The right front landing foot of a 155 g drone also glows, lit by a small board above it. Datum: rotor axis at the motor's base, x outward along the arm, y toward the nose, z up; mm.

- The floor is at z -32.8. Stay within 10.5 of the axis, so that the arm can fold against the body.
- It hangs in a cup 18.6 across inside, with a floor from z -7.6 to -6.5. The window there runs from x -7 to 4.4 and is 14 wide, corners 5.2. A screw pad 4.9 across stands in the cup at x 7.3.
- Six ribs of the arm bear down at z -5.5, outside radius 7.5.
- Carry a board 11 x 13 x 0.8, top face at z -4, with 1.5 mm holes at x 2, y ±4.6. Its two LEDs shine down; it must take no landing load. Two pegs of the arm, at x ±4, end at z -3.85 and keep it from lifting off.
- Hard landing: 10 N at the tip, up and inward at 45°.
- 200,000 a year.

Light and landing loads pass through the same piece, so it is moulded in translucent PC, which is clear enough and tough.

A flange 17.4 mm across and 1 mm thick lies between the cup's floor and the arm's ribs and hands the landing straight to them. It is notched round the screw pad. Below it, a plug fills the window with 0.1 mm of play.

The leg tapers from 11.4 x 8.8 mm to a 5 mm square tip, set 4.5 mm off the axis toward body and tail. It is hollow, with walls of 1.1 mm at the back, 1.2 mm at the sides and 1.3 to 1.5 mm in front, and a 1.2 mm tip, and open at the top, so the LEDs shine down inside it. The sideways 7.1 N acts 25 mm below the root: 177 N mm on roughly 70 mm³ is under 3 MPa.

The board sits on two shouldered pegs and a third rest, all at z -4.8. The pegs' 1.4 mm ends locate its holes. A narrow raised panel runs down the front.

The model, in CadQuery:

```python
"""Front right foot."""

from math import radians, tan
import cadquery as cq

WALL = 1.1  # of the cup's floor
DRAFT = 1.5  # on the front panel's edges, degrees
PLAY = 0.2  # across the notch round the screw pad; also part of the arms' heights
SMALL_SINK = 3
SEAM = 27  # height of the body's seam above the floor; the arms' heights follow from it

ARM_Z = SEAM + PLAY  # the arm's underside
ARM_SEAT = 5.6  # the motor's base above the underside
FLOOR = -ARM_Z - ARM_SEAT
POD_D = 21
POD_BOTTOM = -7.6
POD_WINDOW = ((-7, 4.4), 14, 5.2)  # ends, width, corner
POD_SCREW = 7.3  # outboard of the rotor: holds the cover's cup against a knock on the foot
COVER_PAD = SMALL_SINK + 1.9  # round each of the cover's screws
FLANGE_D = 17.4  # of foot and lens
FLANGE_TOP = POD_BOTTOM + WALL + 1
POD_BOARD = (11, 13, 0.8)
POD_BOARD_TOP = -4
POD_PEGS = [(2, 4.6), (2, -4.6)]
POD_REST = (-3.2, -4.6)  # the board's third support
FOOT_TOP = ((-3.9, 7.5), 8.8, 4)  # ends along its rake, width, corner
FOOT_TIP = 5
FOOT_RAKE = (4.5, 136)  # how far its tip lies off the rotor's axis, and which way from the left arm's line
FOOT_PANEL = (2.4, 13, 0.3)  # on its front: width, length, height


def rectangle(x, width, corner):
    """A rounded rectangle from x[0] to x[1], centred across."""
    return (
        cq.Sketch()
        .push([(sum(x) / 2, 0)])
        .rect(x[1] - x[0], width)
        .reset()
        .vertices()
        .fillet(corner)
        .reset()
    )


def about(size, middle=0.0):
    return middle - size / 2, middle + size / 2


def lens_flange():
    """Lies in the cover's cup and carries the light board on two pegs and a rest."""
    low, shelf = POD_BOTTOM + WALL, POD_BOARD_TOP - POD_BOARD[2]
    (start, end), width, corner = POD_WINDOW
    base = cq.Workplane("XY", origin=(0, 0, low))
    notch = base.center(POD_SCREW, 0).circle((COVER_PAD + PLAY) / 2).extrude(FLANGE_TOP - low)
    window = (
        cq.Workplane("XY", origin=(0, 0, POD_BOTTOM))
        .placeSketch(rectangle((start + 0.1, end - 0.1), width - 0.2, corner - 0.1))
        .extrude(WALL)
    )
    peg = (
        cq.Workplane("XZ")
        .polyline([
            (0, low),
            (1.3, low),
            (1.3, shelf),
            (0.7, shelf),
            (0.7, POD_BOARD_TOP + 0.3),
            (0.5, POD_BOARD_TOP + 0.6),
            (0, POD_BOARD_TOP + 0.6),
        ])
        .close()
        .revolve(360, (0, 0, 0), (0, 1, 0))
    )
    rest = cq.Workplane("XY", origin=(*POD_REST, low)).circle(1.6 / 2).extrude(shelf - low)

    flange = (
        cq.Workplane("XY", origin=(0, 0, low))
        .circle(FLANGE_D / 2)
        .extrude(FLANGE_TOP - low)
        .cut(notch)
        .union(window)
    )
    for x, y in POD_PEGS:
        flange = flange.union(peg.translate((x, y, 0)))
    return flange.union(rest)


def foot_leg(inset, top, bottom):
    """The left foot's leg, raked toward the body and the tail."""
    (front, back), width, corner = FOOT_TOP
    root = rectangle((front + inset, back - inset), width - 2 * inset, corner - inset)
    tip = rectangle(about(FOOT_TIP - 2 * inset, FOOT_RAKE[0]), FOOT_TIP - 2 * inset, 2 - inset)
    return (
        cq.Workplane("XY")
        .placeSketch(
            root.moved(cq.Location(cq.Vector(0, 0, top))),
            tip.moved(cq.Location(cq.Vector(0, 0, bottom))),
        )
        .loft()
        .rotate((0, 0, 0), (0, 0, 1), FOOT_RAKE[1])
    )


def foot_hollow():
    return foot_leg(1.1, FLANGE_TOP, 1.2 + FLOOR)


def foot_panel():
    """Stands proud of the leg's front and narrows downward."""
    width, length, height = FOOT_PANEL
    end = width / 2 - length * tan(radians(DRAFT))
    return (
        cq.Workplane("YZ")
        .polyline([
            (-width / 2, POD_BOTTOM),
            (width / 2, POD_BOTTOM),
            (end, POD_BOTTOM - length),
            (-end, POD_BOTTOM - length),
        ])
        .close()
        .extrude(-POD_D / 2)
        .rotate((0, 0, 0), (0, 0, 1), FOOT_RAKE[1])
        .intersect(foot_leg(-height, POD_BOTTOM, FLOOR))
    )


def make_front_left_foot():
    return (
        foot_leg(0, POD_BOTTOM, FLOOR)
        .faces("<Z")
        .edges()
        .fillet(1)
        .union(foot_panel())
        .union(lens_flange())
        .cut(foot_hollow())
    )


result = make_front_left_foot().mirror("XZ")
```
